Between a motor hub and the floating cam of a 50:1 gearhead, this part passes up to 0.3 N m at 2,000 rpm while the two run as much as 0.1 mm off centre. The hub has an 11 mm shank and, in front, a 16 mm flange 1.6 mm thick with a 4 mm slot right through it. The cam's front face lies 1.6 mm behind the flange; its own 4 mm slot, square to the first, is 1.6 deep and straight to 8 mm from the axis. A plate 0.3 mm thick lies against the cam, with a window for whatever passes. Lost motion here may reach 20 arc seconds at the gearhead's output. 1,500 are made a year, running in grease.

Two slots at right angles, each free to slide, call for a ring with a pair of lugs on each face. The ring fills what the plate leaves of the gap, 1.6 - 0.3 = 1.3 mm. Front lugs are 1.4 high. Rear lugs are 1.7, because they pass the plate first, and they also enter their slot by 1.4.

The 11.2 mm bore gives the 0.1 mm of float around the shank, and the outside is 16 mm like the flange.

Lost motion sets the lug width. With 0.015 mm of play in each slot it is 2 × 0.015 / 7.7 / 50 rad, or 16 arc seconds. So the lugs are milled from a turned ring of 42CrMo4, then ground to 3.985 mm to suit the slots. The load is light: 0.3 / (2 × 0.0065) = 23 N on each lug.

The model, in build123d:

```python
"""Oldham insert. Its front lugs slide in the hub's flange, and its rear lugs, square to them, in the cam."""

from build123d import *

BREAK = 0.2  # broken edges
HUB_D = 11
COUPLING_D = 16
FLOAT_D = HUB_D + 0.2  # cam and insert float 0.1 each way
SLOT_W = 4
LUG_PLAY = 0.015  # the lugs are ground in grades to suit the slots: 16 seconds of backlash at the output
INSERT_T, FRONT_LUG, REAR_LUG = 1.3, 1.4, 1.7
ON_BASE = (Align.CENTER, Align.CENTER, Align.MIN)


def near(vertices, *points):
    """The corners of a section that lie at these points."""
    return [vertices.sort_by_distance((*p, 0))[0] for p in points]


def tube_section(bore, outside, length, inside_edge=0, outside_edge=0):
    """Half section (radius, z) of a ring with chamfered edges."""
    with BuildSketch() as section:
        with Locations((bore / 2, 0)):
            Rectangle((outside - bore) / 2, length, align=Align.MIN)
        for d, size in ((bore, inside_edge), (outside, outside_edge)):
            if size:
                chamfer(near(section.vertices(), (d / 2, 0), (d / 2, length)), size)
    return section.sketch


lug, length = SLOT_W - LUG_PLAY, FRONT_LUG + INSERT_T + REAR_LUG
with BuildPart() as insert:
    Box(lug, COUPLING_D + 2, FRONT_LUG, align=ON_BASE)
    with Locations((0, 0, FRONT_LUG)):
        Box(COUPLING_D + 2, COUPLING_D + 2, INSERT_T, align=ON_BASE)
    with Locations((0, 0, FRONT_LUG + INSERT_T)):
        Box(COUPLING_D + 2, lug, REAR_LUG, align=ON_BASE)
    with BuildSketch(Plane.XZ):
        add(tube_section(FLOAT_D, COUPLING_D, length, BREAK, BREAK))
    revolve(axis=Axis.Z, mode=Mode.INTERSECT)

result = insert.part
```
